- Joins wire, welding current and gas where they leave a robot's feeder for the torch cable.
- Datum: the housing's outlet face and the wire axis; forward is positive. Front and rear are the housing's sides, square to the wire.
- Housing: a 12 mm reamed hole through a 28 mm wall, with an M6 set screw from the front at −22. Ahead of the face, a rear wall stands 21 mm from the axis.
- From behind: a guide tube, 9.04 mm outside, ending at 0.
- From ahead: the cable's plug pin. Its body is 14.97 mm × 11 long; its nose reaches 19.5 mm in and seals with an O-ring in a 14 mm bore.
- A wire liner with a 4.9 mm nipple and O-ring ends here and must be held.
- Welding cable: a lug 4 mm thick for M8, facing front. Gas: an M5 nipple with a 10 mm shoulder at the rear, through a 16 mm hole in the rear wall at 14.5.
- 350 A at 80% duty. Gas must not leak back along the wire. 1500 a year.

All three paths meet on one axis, so one turned brass piece can join them. Brass conducts, threads well and doesn't rust at the contacts.

An 11.97 mm shank fits the housing. Its 9.02 mm bore takes the guide tube, and a small flat at −22 meets the set screw. Ahead of the face the body is 40 mm across and 38 long, 1 mm clear of the rear wall.

The tube is pressed in first. In a bore of 9 mm it would be 0.04 mm tight and swell the thin shank by nearly 0.03 mm, which is all its play in the housing. The bore is reamed to 9.02 mm instead, which halves the swelling and leaves about 0.015 mm of play.

The bore steps up going forward: 5 mm for the liner's nipple, whose ring stops gas going back; 6 mm where gas enters; 14 for the pin's ring; 15 for the pin's body. The M5 gas port at 14.5 mm thus lies between the two seals. An M4 screw holds the liner and an M8 the pin.

Two seals need more than a plain bore and a plain port. The liner's ring is 5.5 mm across when free, and a short, steep step from 6 to 5 mm would cut it on its way in. The step is therefore a cone 1.4 mm long, from 5 mm across at 11 to 6 mm at 12.4, about 20° to the axis. The nipple's flat shoulder would stand 0.6 mm off the round body at its sides and couldn't seal, so the gas port has a spot face 11 mm across and 0.8 mm deep.

The lug lies on a flat 17 mm from the axis. Its M8 hole ends only 0.8 mm short of the liner's bore, so its depth must be checked. Over 900 mm² of brass carry the current on to the pin.

CAD program (CadQuery, mm):

```python
"""Feeder outlet. z runs forward along the wire, from 44 behind the housing's outlet face; -x is the housing's front and +y is up."""

import math
import cadquery as cq

LEAD_IN = 0.5
DRILL_POINT = 140
PITCH = {4: 0.7, 5: 0.8, 8: 1.25}  # ISO coarse
LINER_SET = 49
PIN_SET = -7
OUTLET = ([(11.97, 12), (11.97, 44), (40, 44), (40, 82)], [(9.02, 12), (9.02, 44), (5, 44.7), (5, 55), (6, 56.4), (6, 60.5), (14, 62), (14, 69), (15, 70.5), (15, 82)])  # from 6 to 5: lead-in for the liner's ring
LUG_AT = 54
LUG_FLAT = 17
GAS_PORT_AT = 58.5
GAS_SEAT = (11, 0.8)  # spot face for the nipple's shoulder: across, deep
OUTLET_SET = 22
OUTLET_FLAT = 5.5


def drilled(plane, origin, d, depth, pitch=0):
    """The tool for a hole into a plane; with a pitch, the tap's core runs on below the thread."""
    r = d / 2
    core = r - pitch / 2
    deep = depth + 2 * pitch
    point = core / math.tan(math.radians(DRILL_POINT / 2))
    side = [(0, 0), (r, 0), (r, -depth)]
    if pitch:
        side += [(core, -depth), (core, -deep)]
    side.append((0, -deep - point))
    tool = cq.Workplane("XZ").polyline(side).close().revolve(360, (0, 0, 0), (0, 1, 0))
    return cq.Workplane(obj=tool.val().moved(cq.Plane.named(plane, origin).location))


def tapped(plane, origin, size, depth):
    return drilled(plane, origin, size, depth, PITCH[size])


OUTLET_R, OUTLET_END = OUTLET[0][-1][0] / 2, OUTLET[0][-1][1]
outside, bore = OUTLET

# turned piece, with a lead-in on each square edge that stands out
piece = (
    cq.Workplane("XZ")
    .polyline([(d / 2, z) for d, z in outside + bore[::-1]])
    .close()
    .revolve(360, (0, 0, 0), (0, 1, 0))
)
piece = piece.faces(">Z").edges().chamfer(LEAD_IN)
piece = piece.edges(cq.selectors.RadiusNthSelector(-1)).edges("<Z").chamfer(LEAD_IN)
piece = piece.faces("<Z").edges().chamfer(0.3)

# lug flat
piece = piece.cut(cq.Workplane("YZ", origin=(-LUG_FLAT, 0, LUG_AT)).rect(40, 60).extrude(-3))

# set screw flat
piece = piece.cut(cq.Workplane("YZ", origin=(-OUTLET_FLAT, 0, OUTLET_SET)).rect(20, 9).extrude(-1))

# lug screw, liner set screw, power pin screw
piece = piece.cut(tapped("ZY", (-LUG_FLAT, 0, LUG_AT), 8, 10))
piece = piece.cut(tapped("ZX", (0, OUTLET_R, LINER_SET), 4, OUTLET_R - 0.5))
piece = piece.cut(tapped("ZX", (0, OUTLET_R, OUTLET_END + PIN_SET), 8, 17))

# gas seat, gas inlet, gas way
gas_seat = (OUTLET_R - GAS_SEAT[1], 0, GAS_PORT_AT)
piece = piece.cut(cq.Workplane("YZ", origin=gas_seat).circle(GAS_SEAT[0] / 2).extrude(1))
piece = piece.cut(tapped("YZ", gas_seat, 5, 8))
piece = piece.cut(drilled("YZ", (OUTLET_R, 0, GAS_PORT_AT), 3, OUTLET_R))

result = piece
```
